A laser scanner looks out through a slot across the nose of a cleaning robot. Please close the back of that slot, so that spray and fingers stay out of the frame, without blinding the scanner.

Datum: floor centre, y rearward, z up.

- Scanner axis at x 0, y −312; its window is 34 across, from z 214 to 248. Below that it is 46 across down to z 206, then 52 square. It should see at least 20° behind square on both sides.
- Roof of the slot: a 5 mm steel shelf, underside at z 268.
- Floor of the slot: the bumper's top sheet at about z 212. Its rear edge, notched 52 wide for the scanner, is straight across the middle at y −282, then runs from (±51, −282) to about (±271, −205).
- Behind, two frame plates at x ±45 to ±53 reach forward to y −268.

The wall carries no load but an occasional knock. 300 a year.

The wall has to follow the bumper's edge and stay out of the scanner's view, so it is one strip with two bends. The middle run is 100 long at y −279; the outer runs slope back by 19° and end at x ±267, y −203. Seen from the scanner, those ends lie 22° behind square, which meets the 20° asked.

The front face stands 2 behind the bumper's edge and 15 behind the scanner's window. Its back clears the frame plates by 10 in the middle run, and by 8 at their outer corners, where the outer runs begin.

It is 62 high, from the shelf down to z 206. That reaches 6 below the top face of the bumper's sheet, so spray has no straight way in over the sheet's edge. Behind the scanner the steel alone would leave one: the notch makes a hole 52 long and 6 wide between the scanner's housing and the wall. A strip of closed-cell foam closes it, 52 long, 10 deep and 6 high, glued along the foot of the front face once the frame is welded and painted. It spans the 6 and rests on the last 4 of the housing, where the scanner's round part squeezes it by 1. Its top at z 212 stays 2 below the window. The foam is a piece of its own, so the program builds the steel wall without it.

Since it carries nothing, 2 mm S235 is enough, with a strip welded along each outer run against knocks. It is laser-cut, folded with a 2 mm inside radius, and welded under the steel shelf, so it needs no flange or screws.

The part in build123d (millimetres):

```python
"""Slot wall. Here z runs to the rear and y down; the origin lies 237 above the floor centre.

After painting, a foam strip 52 x 10 x 6 is glued to the front of its foot, behind the scanner."""

from build123d import *

SHELF_Z = 268
SLOT_WALL = ((-267, -203), (-50, -279), (50, -279), (267, -203))
SIDES = (-1, 1)  # right, left
Z = Vector(0, 0, 1)


def outline(corners, grow=0):
    """A face through corners (u, v) or (u, v, radius)."""
    points = [c[:2] for c in corners]
    turn = sum(a[0] * b[1] - a[1] * b[0] for a, b in zip(points, points[1:] + points[:1]))
    with BuildSketch() as face:
        Polygon(*(points if turn > 0 else points[::-1]), align=None)
        for u, v, radius in (c for c in corners if len(c) > 2):
            fillet(face.vertices().sort_by_distance((u, v, 0))[0], radius)
        if grow:
            offset(amount=grow, kind=Kind.INTERSECTION)
    return face.sketch


SLOT_WALL_H = SHELF_Z - 206
path = SLOT_WALL
thickness = 2
width = SLOT_WALL_H

points = [Vector(p) for p in path]
runs = [(b - a).normalized() for a, b in zip(points, points[1:])]
faces = {side: [] for side in SIDES}
for point, before, after in zip(points, runs[:1] + runs, runs + runs[-1:]):
    mitre, turn = Z.cross(before + after) / (1 + before.dot(after)), before.cross(after).Z
    for side in SIDES:
        corner = point + mitre * (side * thickness / 2)
        faces[side].append((corner.X, corner.Y, thickness * (1 if side * turn > 0 else 2)) if turn else (corner.X, corner.Y))
with BuildPart() as part:
    with BuildSketch(Plane.XZ):
        add(outline(faces[1] + faces[-1][::-1]))
    extrude(amount=width / 2, both=True)

result = part.part
```
